- Function: inner half of the free wheel at the end of a small robot's track. It supports the links' inner part and guides them sideways.
- All distances are from the track's inner edge, outward along the axle.
- Fixed brass sleeve: 7 mm across, with a collar face at 2.7 mm. The wheel turns on it at about 200 rpm, unlubricated.
- Links: rest at radius 23.3 mm. A row of guide horns starts at 17.9 mm and reaches in to radius 19.8 mm.
- Outer half: shoulder at 26 mm, and a spigot 5 mm long, pressed in for good. It is 9.4 mm across at the shoulder and narrows by 0.1 mm towards its tip. The outer half has its own bearing, centred at 32 mm.
- Load on the whole wheel: 27 N from the floor and 24 N from the track, acting at 23 mm.
- Quantity: 6,000 a year.

Turning dry on brass decides the material: acetal is its own bearing. The combined load is √(27² + 24²) = 36 N. This half's bearing, 6 mm long, takes about a third of it: 12 / (7 x 6) = 0.3 MPa, which is light.

The bore starts at 7.2 mm, for 0.2 mm of play, and past the bearing it opens out so that only that length touches. The piece begins at 3 mm, which leaves 0.3 mm to the collar.

The rim runs from 9.5 to 17.5 mm at radius 23.3 mm. Its outer edge passes 0.4 mm from the horns and so stops the track from wandering inward. A 1.8 mm web joins rim and hub.

The hub is a 12 mm tube that reaches out to 26 mm. Its socket is 0.2 mm tighter than the spigot and 5.2 mm deep, so the shoulder seats before the spigot bottoms. It is moulded with one core for the hollow and the stepped bore.

The part in FreeCAD (millimetres):

```python
"""Idler drum."""

import math

import FreeCAD as App
import Part
from FreeCAD import Vector

ROOT_R = 23.3
WHEEL_WALL = 1.8
ROOT_FILLET = 0.7
IDLER_R = ROOT_R
DRUM_FROM = 9.5
DRUM_TO = 17.5
IDLER_FROM = 3
IDLER_JOINT = 26
IDLER_HUB_R = 6
SPIGOT_D, SPIGOT_L, SPIGOT_PRESS, JOURNAL_L, IDLER_PLAY = 9.4, 5, 0.2, 6, 0.2
SPIGOT_TAPER = 0.05
SLEEVE_D = 7


def half_section(points):
    """A closed (radius, height) outline, to be revolved about Z. A third figure rounds that corner."""
    corners = [Vector(p[0], 0, p[1]) for p in points]
    edges = []
    starts, ends = [], []
    for i, p in enumerate(points):
        corner = corners[i]
        if len(p) == 2:
            starts.append(corner)
            ends.append(corner)
            continue
        radius = p[2]
        back = (corners[i - 1] - corner).normalize()
        ahead = (corners[(i + 1) % len(corners)] - corner).normalize()
        half = back.getAngle(ahead) / 2
        inward = (back + ahead).normalize()
        starts.append(corner + back * (radius / math.tan(half)))
        ends.append(corner + ahead * (radius / math.tan(half)))
        middle = corner + inward * (radius / math.sin(half) - radius)
        edges.append((i, Part.Arc(starts[i], middle, ends[i]).toShape()))
    arcs = dict(edges)
    outline = []
    for i in range(len(corners)):
        if i in arcs:
            outline.append(arcs[i])
        outline.append(Part.LineSegment(ends[i], starts[(i + 1) % len(corners)]).toShape())
    return Part.Face(Part.Wire(outline))


def make_idler_drum():
    """The idler's inner half."""
    bore, web, rim = (SLEEVE_D + IDLER_PLAY) / 2, DRUM_FROM + 1, IDLER_R - WHEEL_WALL
    socket, seat = (SPIGOT_D - SPIGOT_PRESS) / 2, IDLER_JOINT - SPIGOT_L - 0.2
    section = half_section([(bore, IDLER_FROM + 0.4), (bore + 0.4, IDLER_FROM), (IDLER_HUB_R - 0.2, IDLER_FROM), (IDLER_HUB_R, web, ROOT_FILLET), (rim, web, ROOT_FILLET),
                            (rim, DRUM_FROM), (IDLER_R, DRUM_FROM), (IDLER_R - 0.1, DRUM_TO), (rim + 0.1, DRUM_TO), (rim - 0.1, web + WHEEL_WALL, ROOT_FILLET),
                            (IDLER_HUB_R + 0.2, web + WHEEL_WALL, ROOT_FILLET), (IDLER_HUB_R, IDLER_JOINT), (socket + 0.3, IDLER_JOINT), (socket, IDLER_JOINT - 0.3), (socket - SPIGOT_TAPER, seat, 0.25),
                            (bore + 0.5, seat), (bore + 0.3, IDLER_FROM + JOURNAL_L + 0.5), (bore + 0.06, IDLER_FROM + JOURNAL_L)])
    return section.revolve(Vector(0, 0, 0), Vector(0, 0, 1), 360)


result = make_idler_drum()
Part.show(result)
```
